On the front wall of a laboratory machine, this cover shields a flow cell and the sockets of three sensor plugs from splashes, and comes off without tools or loose screws whenever the tubes are changed. It fits over a sheet chassis 170 mm wide and 44 mm deep; from the chassis' centre line, its shelf's underside and the wall, an M4 thumb screw sits in each side, 40 mm up and 34 mm out, and a second cover begins 88 mm up. Through the bottom pass two 12.7 mm tubes, 20 mm left and 25 mm right of centre and 26 mm out, leads 59 to 80 mm left, and 9 mm plugs 43, 58 and 73 mm right, 24 mm out; 25 covers a year are needed.

The cover must lift away past tubes and leads that stay in place, so every opening runs out to its rear edge. It is 1.2 mm 304, laser cut and bent: a front, two sides and a floor, with the top open. At 173 mm wide it clears the chassis by 0.3 mm a side.

Each side has an L-shaped slot, 4.5 mm wide. The operator loosens the two thumb screws, lifts the cover 2.5 mm and pulls it forward. When it hangs, the short upright leg keeps it from sliding off. The gap to the upper cover is 4 mm, so 1.5 mm remain at full lift.

The floor has an 18 mm wide notch for the left tube and two wide corner notches for the leads, the plugs and the right tube. All reach 35 mm out from the wall. A 17 mm strip stays along the front and joins the floor to the front face. The cover is 52 mm deep, which clears the chassis.

CAD program (build123d, mm):

```python
"""Cell cover, in its place on the machine: the chassis' centre line is at x = 116, its shelf's underside at z = 246 and the wall at y = 0; -y points out."""

from functools import cache
from build123d import *

LEFT = (-1, 0, 0)
BACK = (0, 1, 0)
STANDING = (Align.CENTER, Align.CENTER, Align.MIN)
CLEAR = {3: 3.4, 4: 4.5, 5: 5.5, 6: 6.6, 8: 9}
CORNER_GAP = 0.2
BOX_X, BOX_W, BOX_D, BOX_Z, BOX_SPLIT, BOX_GAP, BOX_T = 116, 173, 52, (242, 445), 332, 4, 1.2
BOX_SCREW_Y = -34
BOX_SCREW_Z = (286, 390)
BOX_HOOK = 2.5
CELL_X = 96
CELL_Y = -26
TUBE_NOTCH, END_NOTCHES = 18, (62, 132)


def on_back(x, z, y):
    return Plane((x, y, z), LEFT, BACK).location


def bend(edge, width, t, angle=90):
    """Bends the sheet up along the x axis of edge, on an inside radius of one thickness; gives the place where it runs on."""
    plane = Plane(edge)
    with BuildSketch(Plane(plane.origin, plane.x_dir, -plane.y_dir)) as cut:
        Rectangle(width, t, align=(Align.CENTER, Align.MIN))
    revolve(cut.sketch, Axis(plane.origin + plane.z_dir * 2 * t, plane.x_dir), angle)
    return edge * Pos(0, 0, 2 * t) * Rot(angle, 0, 0) * Pos(0, 0, -2 * t)


def flange(edge, width, t, height, overhang=(0, 0)):
    """A square flange, height over the outside; overhang lengthens its ends to close the corners of a pan."""
    with Locations(bend(edge, width, t) * Pos((overhang[1] - overhang[0]) / 2, 0)):
        Box(width + sum(overhang), height - 2 * t, t, align=(Align.CENTER, Align.MIN, Align.MIN))


def pan(at, width, height, t, depth, sides="NWSE"):
    """A sheet about the origin of at, with flanges toward +z on the named sides."""
    reach = {side: (height if side in "NS" else width) / 2 - 2 * t * (side in sides) for side in "NWSE"}
    with Locations(at * Pos((reach["E"] - reach["W"]) / 2, (reach["N"] - reach["S"]) / 2)):
        Box(reach["E"] + reach["W"], reach["N"] + reach["S"], t, align=STANDING)
    for side in sides:
        k = "NWSE".index(side)
        left, right = "NWSE"[(k + 1) % 4], "NWSE"[k - 1]
        edge = at * Rot(0, 0, 90 * k) * Pos((reach[right] - reach[left]) / 2, reach[side])
        flange(edge, reach[left] + reach[right], t, depth, [(t - CORNER_GAP) * (other in sides) for other in (left, right)])


@cache
def make_cell_cover():
    low, high = BOX_Z[0], BOX_SPLIT - BOX_GAP / 2
    with BuildPart() as cover:
        pan(on_back(BOX_X, (low + high) / 2, -BOX_D), BOX_W, high - low, BOX_T, BOX_D, "WSE")
        with BuildSketch(Plane.YZ.offset(BOX_X)):  # it hangs by these hooks on its two loosened screws
            with Locations((BOX_SCREW_Y, BOX_SCREW_Z[0] - BOX_HOOK / 2)):
                SlotCenterToCenter(BOX_HOOK, CLEAR[4], rotation=90)
            with Locations((BOX_SCREW_Y / 2, BOX_SCREW_Z[0] - BOX_HOOK)):
                SlotCenterToCenter(-BOX_SCREW_Y, CLEAR[4])
        extrude(amount=BOX_W / 2, both=True, mode=Mode.SUBTRACT)
        with BuildSketch(Plane.XY.offset(low)):  # notches for the cell's tubes, the sensors' leads and their plugs
            with Locations((CELL_X, 0)):
                SlotCenterToCenter(-2 * CELL_Y, TUBE_NOTCH, rotation=90)
            for x, end in zip(END_NOTCHES, (Align.MAX, Align.MIN)):
                with Locations((x, 0)):
                    RectangleRounded(BOX_W / 2, TUBE_NOTCH - 2 * CELL_Y, 4, align=(end, Align.CENTER))
        extrude(amount=BOX_T, mode=Mode.SUBTRACT)
    return cover.part


result = make_cell_cover()
```
